This is the motor housing of a small overhead stirrer that hangs from a flexible neck. Datum: the motor's axis and the top of the gear case.

- The motor is 39 mm long and 32 mm across, but only 30 mm above its 15 mm gearbox, which is the lower end. It is screwed to a round plate, 38 x 3 mm, which lies 1.5 mm deep in the gear case. The housing must clamp this plate.
- M3 screws come up through the gear case at 21.7 mm radius, at 50, 110, 250 and 310°.
- A lid closes the top, its outer face at 52 mm. It has a 2 mm rim of 52 mm diameter and a spigot 47.9 mm across and 4 mm long. Its M3 screws stand at 20.7 mm radius, at the same angles.
- A plug of 7 x 11 x 17 mm lies beside the motor's narrower part at 180°, from 19 to 36 mm up.
- The neck slips at 2 N m, which limits the bending.
- 200 a year.

The neck lets go at 2 N m, which puts less than 60 N on any of the lower screws, so the fit of the neighbours sets the shape. I turn the housing from aluminium bar, 52 mm across and 50 mm tall.

The lower recess is 1.4 mm deep. With 1.5 mm in the gear case that makes 2.9 mm for a 3 mm plate, so the housing stands on the plate and clamps it. The bore of 34 mm leaves 1 mm round the motor and a 9 mm wall for the M3 threads.

At the top a 48 mm recess takes the lid's spigot. Its floor lies 0.3 mm below the spigot, so the lid bears on its rim alone. For the plug I mill a curved pocket from above, down to 8 mm from the lower end. It leaves 2.5 mm of wall outside and passes between the screws at 110 and 250°.

CAD program (FreeCAD, mm):

```python
"""Barrel. Its lower end is at z = 0, which stands 0.1 above the top of the gear case."""

import math
import FreeCAD as App
import Part
from FreeCAD import Vector

BARREL_D, BARREL_H, BARREL_BORE = 52, 52, 34
LID_T, LID_RIM, LID_SPIGOT, LID_SCREW_R = 6, 2, 48, 20.7  # the barrel's lid
SEAT_RELIEF = 0.3  # under the lid's spigot, so that the lid bears on its rim alone
LID_FLOOR = BARREL_H - LID_T - SEAT_RELIEF
LEAD_ROOM, LEAD_ROOM_W, LEAD_ROOM_Z = (140, 220), 13, 8  # beside the motor, for its plug and slack
BARREL_SCREWS = (21.7, (50, 110, -110, -50))
PLATE_D = 38
PLATE_T = 3
PLATE_NIP = 0.1  # the barrel stands on the motor plate, and clamps it in the gear case
COARSE = {3: 0.5, 4: 0.7, 5: 0.8, 6: 1, 10: 1.5}
UP, DOWN = Vector(0, 0, 1), Vector(0, 0, -1)


def polar(r, bearing, z=0):
    return Vector(r * math.cos(math.radians(bearing)), r * math.sin(math.radians(bearing)), z)


def hole(d, depth, places, direction, point=False):
    tools = []
    for p in places:
        tools.append(Part.makeCylinder(d / 2, depth, p, direction))
        if point:
            tools.append(Part.makeCone(d / 2, 0, 0.3 * d, p + direction * depth, direction))
    return tools


def tapped(m, depth, places, direction):
    """A blind thread, drilled three pitches deeper."""
    pitch = COARSE[m]
    return hole(m, depth, places, direction) + hole(m - pitch, depth + 3 * pitch, places, direction, point=True)


def arc_about(centre, r, first, last):
    return Part.Arc(*[centre + polar(r, first + k * (last - first)) for k in (0, 0.5, 1)]).toShape()


BARREL_HOLES = [polar(BARREL_SCREWS[0], bearing) for bearing in BARREL_SCREWS[1]]
LID_HOLES = [polar(LID_SCREW_R, bearing, LID_FLOOR) for bearing in BARREL_SCREWS[1]]


def lead_room():
    first, last = LEAD_ROOM
    r, half = BARREL_BORE / 2, LEAD_ROOM_W / 2
    centre = Vector(0, 0, LEAD_ROOM_Z)
    outline = Part.Wire([
        arc_about(centre, r + half, first, last),
        arc_about(centre + polar(r, last), half, last, last + 180),
        arc_about(centre, r - half, last, first),
        arc_about(centre + polar(r, first), half, first + 180, first + 360),
    ])
    return Part.Face(outline).extrude(Vector(0, 0, LID_FLOOR - LEAD_ROOM_Z))


top = BARREL_H - LID_RIM
seat = PLATE_T / 2 - PLATE_NIP
section = [
    (PLATE_D / 2, 0.3), (PLATE_D / 2 + 0.3, 0),
    (BARREL_D / 2 - 0.4, 0), (BARREL_D / 2, 0.4),
    (BARREL_D / 2, top),
    (LID_SPIGOT / 2 + 0.3, top), (LID_SPIGOT / 2, top - 0.3),
    (LID_SPIGOT / 2, LID_FLOOR),
    (BARREL_BORE / 2, LID_FLOOR),
    (BARREL_BORE / 2, seat),
    (PLATE_D / 2, seat),
]
profile = Part.Face(Part.makePolygon([Vector(r, 0, z) for r, z in section + section[:1]]))
barrel = profile.revolve(Vector(0, 0, 0), UP, 360)
barrel = barrel.cut(lead_room())
barrel = barrel.cut(tapped(3, 7, BARREL_HOLES, UP) + tapped(3, 7, LID_HOLES, DOWN))

result = barrel.removeSplitter()
Part.show(result)
```
